Five rows of fixed blades stand between the rotor rows of our vacuum pump. I need the ring that sits on each of the upper three. That makes 4,500 a year.

Heights count from the underside of the blade row. A row is two loose half rings of 0.8 mm sheet, 114.8 mm across, which must not drift apart. It lies on a step of the ring below, 115 mm across and 1.3 mm high. Offer the same step to the next row, with its top at 13 mm. On the last ring a rubber cord round that step, squeezed by the casing, clamps the whole pile.

The rings slide into an aluminium casing bored to 120 mm. Rotor tips 110 mm across pass inside at 60,000 rpm and need 0.7 mm of air all round. It works in high vacuum, below a flange baked at 100 °C.

Each ring has to set a height, centre the next ring and hold two half rings together, so it gets a step on top and a skirt below. I turn it from 6061. That grows with the aluminium casing, so the 0.06 mm of play in the 120 mm bore survives the bake.

From the face on the sheet to the top of the step is 12.2 mm, which with the 0.8 mm sheet gives the 13 mm asked for.

The skirt is bored to 115.06 mm. It surrounds the sheet rim with 0.13 mm to spare, then slips over the step below with 0.03 mm all round. It ends 0.2 mm above the shoulder there. If it touched, the cord's force would go from ring to ring and leave the blades loose.

The bore of 111.4 mm keeps 0.7 mm from the rotor tips. That leaves a wall of 4.3 mm, down to 1.8 mm in the step.

The part in CadQuery (millimetres):

```python
"""Upper spacer."""

import cadquery as cq

EDGE = 0.3  # break on turned edges
STACK_D, TIP_ROOM_D = 120, 111.4  # bores round the spacers and the blades
HUB_OUT = 3.5
UPPER_ROW = (6, 50, 24, 30)  # height, root, blades, slant
UPPER_PITCH = UPPER_ROW[0] + 2 * HUB_OUT
SHEET = 0.8
STEP_D, STEP_H = 115, 1.3  # each spacer centres on this step of the one under it


def stepped_top(d, top):
    return [(d, top - STEP_H), (STEP_D, top - STEP_H), (STEP_D, top), (TIP_ROOM_D, top)]


def spacer_section(pitch):
    """It bears on the rim of the stator on z = 0, and its skirt keeps the two halves together."""
    return [(STEP_D + 0.06, 0.2 - STEP_H), (STACK_D - 0.06, 0.2 - STEP_H), *stepped_top(STACK_D - 0.06, pitch), (TIP_ROOM_D, SHEET), (STEP_D + 0.06, SHEET)]


section = spacer_section(UPPER_PITCH)

# every turned edge is broken but the two inner corners, at the foot of the step and over the sheet's rim
result = (
    cq.Workplane("XZ")
    .polyline([(d / 2, z) for d, z in section])
    .close()
    .revolve(360, (0, 0, 0), (0, 1, 0))
    .edges("%CIRCLE")
    .filter(lambda e: abs(e.radius() - STEP_D / 2) > 1 or not 0 < e.Center().z < UPPER_PITCH - STEP_H / 2)
    .chamfer(EDGE)
)
```
